A 35 kg bench plate reader stands on this part, which also encloses the dark room where the plate moves. Datum: x from the centre line, y rearwards from the hood's front edge, z from the bench.

- Feet: four, tops at z 18, at x ±215, y -100 and 322. M5-threaded stage posts stand at the same places.
- Partition: z 158 to 163, edges at x ±235.7 and y -147.2. Its 4 mm foam strips, z 158 to 162, must be squeezed to 2.8 mm.
- Front cover: underside at z 172.5 at y -161, rising 4° rearwards; M4 studs at x -140, 30 and 222.
- Hood sides: inner faces at x ±241.3; M4 at y 70 and 300, z 125.
- Rear panel: y 398.8, M4 at x ±100, z 40; the screw at x 100 passes through this part into a nut in the power frame. Connectors start at z 68.
- Floor fixings, M4: bulkhead x 0 and ±150, y 355; power frame x 70 and 180, y 380; pressed-in earth stud x 10, y 380.
- 400 a year, without forming tools.

The base has to carry the reader and close the sample room against light. It is a tray of 2 mm DC01 steel, laser cut, folded and powder coated, with the inside painted black against stray light.

Each foot sits directly under a stage post, so the stage's weight does not bend the floor. The whole reader puts 35 x 9.81/4 = 86 N on each foot on average.

The inner wall faces lie at x ±238.5 and y -150, 2.8 mm from the partition. The side walls end at z 161.5 and so bear on 3.5 mm of the strip's 4 mm height. The front wall turns outwards by 94° into a ledge that lies flat under the sloping cover. The rear wall stops at z 55, clear of the connectors.

The side walls end 0.2 mm behind the front wall, and the bends stop short of the floor's corners, which leaves a hole about 4 mm wide at each. The bare tray therefore lets light into the sample room at both front corners, so a black 8 x 8 mm foam strip is glued upright into each of these two, from the floor at z 20 to the partition at z 158. The hole reaches 2.5 mm in from the inner wall faces, which leaves 5.5 mm of the strip to seal on the floor. Screws that end in the tray get clinch nuts, because 2 mm of sheet holds fewer than three M4 threads. The earth stud bonds the tray to the mains earth, so a circle of 10 mm round it must be masked on the inside before coating, for its ring terminal to touch bare steel.

CAD program (FreeCAD, mm):

```python
"""Base."""

import math
import FreeCAD as App
import Part
from FreeCAD import Vector

T = 1.2  # covers: thickness
TB, RB = 2, 2  # chassis
BEND_B = TB + RB
CLEAR = {3: 3.4, 4: 4.5, 5: 5.5}
CLINCH_HOLE = 5.4
STUD_HOLE = 4
RELIEF = 0.5
HALF = 242.5
BACK = 400
FLOOR = 18
KINK = 185
SLOPE = 4
REAR = BACK - T
BASE_HALF, BASE_FRONT, BASE_TOP, BASE_LIP = 240.5, -152, 161.5, 55
BULKHEAD_Y = 338
LOW_POSTS = [(x, y) for x in (-215, 215) for y in (-100, 322)]
X, Y, Z = Vector(1, 0, 0), Vector(0, 1, 0), Vector(0, 0, 1)

TOP_FACE = App.Placement(Vector(0, 0, KINK), App.Rotation(X, SLOPE))
EARTH_STUD = Vector(10, 380, FLOOR)
FRONT_STUDS = [TOP_FACE.multVec(Vector(x, -161.4, 0)) for x in (-140, 30, 222)]  # of the front cover
FOOT_SCREWS = [Vector(x, y, FLOOR - 6) for x, y in LOW_POSTS]
BULKHEAD_SCREWS = [Vector(x, BULKHEAD_Y + 17, FLOOR + TB + T) for x in (-150, 0, 150)]
HOOD_SCREWS = [Vector(s * HALF, y, 125) for s in (1, -1) for y in (70, 300)]
FRAME_SCREWS = [Vector(x, 380, FLOOR + 2 * TB) for x in (70, 180)]
BASE_BOLTS = [Vector(-100, REAR, 40)]
FRAME_BOLTS = [Vector(100, REAR, 40)]


def drill(points, d, way=Z, depth=10):
    """Cylinders that reach the depth to both sides of their points."""
    return [Part.makeCylinder(d / 2, 2 * depth, p - way * depth, way) for p in points]


def fold(a, b, across, hinge, axis, angle=90):
    """A bend that starts from the sheet's edge face, which runs from a to b and across the thickness."""
    face = Part.Face(Part.makePolygon([a, b, b + across, a + across, a]))
    return face.revolve(hinge, axis, angle)


side, y0, y1 = BASE_HALF - BEND_B, BASE_FRONT + BEND_B, REAR - BEND_B
bottom = FLOOR + BEND_B  # of the walls, above their bends
ear = RB - 0.2
front = (KINK + (BASE_FRONT + TB) * math.tan(math.radians(SLOPE)) - T / math.cos(math.radians(SLOPE))
         - BEND_B * math.tan(math.radians(45 + SLOPE / 2)))

floor = Part.makeBox(2 * side, y1 - y0, TB, Vector(-side, y0, FLOOR))
walls = [
    Part.makeBox(2 * BASE_HALF, TB, front - bottom, Vector(-BASE_HALF, BASE_FRONT, bottom)),
    Part.makeBox(TB, y1 - y0 + 2 * ear, BASE_TOP - bottom, Vector(BASE_HALF - TB, y0 - ear, bottom)),
    Part.makeBox(2 * (side + ear), TB, BASE_LIP - bottom, Vector(-side - ear, REAR - TB, bottom)),
    Part.makeBox(TB, y1 - y0 + 2 * ear, BASE_TOP - bottom, Vector(-BASE_HALF, y0 - ear, bottom)),
]

corners = [Vector(-side, y0, FLOOR), Vector(side, y0, FLOOR), Vector(side, y1, FLOOR), Vector(-side, y1, FLOOR)]
bends = []
for a, b in zip(corners, corners[1:] + corners[:1]):
    along = (b - a).normalize()
    step = along * RELIEF  # the reliefs at the ends; glued foam strips close the front corners
    bends.append(fold(a + step, b - step, Z * TB, a + Z * BEND_B, along * -1))

# the ledge that carries the front cover
end = side - RELIEF
hinge = Vector(0, BASE_FRONT - RB, front)
bends.append(fold(Vector(-end, BASE_FRONT, front), Vector(end, BASE_FRONT, front), Y * TB, hinge, X, 90 + SLOPE))
ledge = Part.makeBox(2 * end, TB, 13, Vector(-end, BASE_FRONT, front)).rotated(hinge, X, 90 + SLOPE)

base = floor.multiFuse(walls + bends + [ledge]).removeSplitter()

holes = drill(FOOT_SCREWS, CLEAR[5])
holes += drill(FRONT_STUDS, CLEAR[4], TOP_FACE.Rotation.multVec(Z), 4)
holes += drill([EARTH_STUD], STUD_HOLE)
holes += drill(FRAME_SCREWS + BULKHEAD_SCREWS, CLINCH_HOLE, Z, 5)
holes += drill(HOOD_SCREWS, CLINCH_HOLE, X, 5)
holes += drill(BASE_BOLTS, CLINCH_HOLE, Y, 5)
holes += drill(FRAME_BOLTS, CLEAR[4], Y, 3)

result = base.cut(holes)
Part.show(result)
```
